Two gearmotors hang back to back under a small robot's circuit board, and this part joins all three. Take the wheel axis at the robot's centreline as datum, x forward and z up. The board's underside is at z = 15.6, with 2.9 mm tapping screws at x = -1 and 31 that reach 7.9 mm below it. Each gearbox is 22.5 mm high about the axis and 18.8 mm thick, with bolt holes at x = 20.5, z = ±8.75 and a spigot 4 mm across and 2 mm high at x = 11.25, z = 0. From x = 29.4 forward, a motor strap 10.6 mm wide, centred on z = 0, and the hook that holds it stand up to 1.6 mm proud of the gearbox's inner face. M3 × 22 bolts from both sides share two brass hexagon standoffs, 8 mm long and 5.5 mm across flats. Each wheel can stall at 0.04 N m, a thumb presses the board with 20 N, and the motors get warm. One per robot, 1,000 a year.

A T-shaped piece does the job: a web between the gearboxes and a flange under the board. It is printed in PETG, which stands a warm motor better than PLA, with the flange on the bed so that the web needs no support.

The web is 8.2 mm thick, 0.2 more than the standoffs, so the gearboxes clamp on plastic and cannot rattle on brass. Hexagon holes 5.8 mm across flats let the standoffs slide in and stop them turning. A 4.4 mm hole takes both spigots.

The flange is 42 × 26 mm and ends 0.3 mm above the gearboxes, so the web alone locates them. Both wheels stalled give 80 N mm; over screws 32 mm apart that is only 2.5 N each. The 2.3 mm pilots are 8.8 mm deep, 0.9 more than the screws reach, and run down into the web. The flange spans the wheel axis, so the thumb presses board and flange together.

CAD program (FreeCAD, mm):

```python
"""Motor mount. Both gearboxes are screwed against its web; its flange ends well short of the battery leads' solder pads, which lie at x = 46.6 on the board."""

import math

import FreeCAD as App
import Part
from FreeCAD import Vector

SIDES = (1, -1)  # upper, lower
BOARD_T = 1.6
DECK_Z = 17.2  # top of the board
MODULE = 0.5
SMALL_Z = 15
LARGE_Z = 30
PIN_X = MODULE * (SMALL_Z + LARGE_Z) / 2
RUN = 0.2  # play of moulded and printed guides
CASE_W = 22.5
BOLT_X = 20.5
BOLT_Y = 8.75
SPIGOT_D = 4
STANDOFF_L = 8
STANDOFF_FLATS = 5.5
STANDOFF_PLAY = 0.3
WEB_T = STANDOFF_L + 0.2  # the gearboxes close on the web before they meet the standoffs
WEB_REAR, WEB_FRONT, WEB_WAIST, WEB_FOOT = 16, 26, 5.8, -13.5
FLANGE_W, FLANGE_REAR, FLANGE_FRONT, FLANGE_PLAY = 26, -5, 37, 0.3
MOUNT_SCREWS_X, MOUNT_PILOT_D, MOUNT_PILOT_DEPTH = (-1, 31), 2.3, 8.8


def prism(points, y, length):
    """Extrude a closed outline of (x, z) points from y along +y."""
    corners = [Vector(x, y, z) for x, z in points]
    return Part.Face(Part.makePolygon(corners + corners[:1])).extrude(Vector(0, length, 0))


top = DECK_Z - BOARD_T
hexagons = []  # the standoffs slide in and cannot turn
corner_r = (STANDOFF_FLATS + STANDOFF_PLAY) / 2 / math.cos(math.radians(30))
for s in SIDES:
    points = [(BOLT_X + corner_r * math.cos(math.radians(60 * i)), s * BOLT_Y + corner_r * math.sin(math.radians(60 * i))) for i in range(6)]
    hexagons.append(prism(points, -FLANGE_W, 2 * FLANGE_W))

web = prism([(FLANGE_REAR, top), (FLANGE_REAR, WEB_WAIST), (WEB_REAR, WEB_FOOT), (WEB_FRONT, WEB_FOOT), (WEB_FRONT, WEB_WAIST), (FLANGE_FRONT, WEB_WAIST), (FLANGE_FRONT, top)], -WEB_T / 2, WEB_T)
foot_edges = [e for e in web.Edges if e.BoundBox.YLength > WEB_T / 2 and abs(e.CenterOfMass.z - WEB_FOOT) < 0.01]
web = web.makeFillet(3, foot_edges)
spigot = Part.makeCylinder(SPIGOT_D / 2 + RUN, 2 * WEB_T, Vector(PIN_X, -WEB_T, 0), Vector(0, 1, 0))
for hole in hexagons + [spigot]:
    web = web.cut(hole)
sides = [f for f in web.Faces if abs(abs(f.CenterOfMass.y) - WEB_T / 2) < 0.01]
hole_edges = [e for f in sides for w in f.Wires if not w.isSame(f.OuterWire) for e in w.Edges]
web = web.Solids[0].makeChamfer(0.4, hole_edges)

flange_z = CASE_W / 2 + FLANGE_PLAY
flange = Part.makeBox(FLANGE_FRONT - FLANGE_REAR, FLANGE_W, top - flange_z, Vector(FLANGE_REAR, -FLANGE_W / 2, flange_z))
flange = flange.makeFillet(3, [e for e in flange.Edges if e.BoundBox.ZLength > 1])
mount = web.fuse(flange).removeSplitter()
for hexagon in hexagons:  # the upper one's way under the flange
    mount = mount.cut(hexagon)
for x in MOUNT_SCREWS_X:
    mouth = Vector(x, 0, top)
    down = Vector(0, 0, -1)
    mount = mount.cut(Part.makeCylinder(MOUNT_PILOT_D / 2, MOUNT_PILOT_DEPTH, mouth, down))
    mount = mount.cut(Part.makeCone(MOUNT_PILOT_D / 2 + 0.4, MOUNT_PILOT_D / 2, 0.4, mouth, down))

result = mount.removeSplitter()
Part.show(result)
```
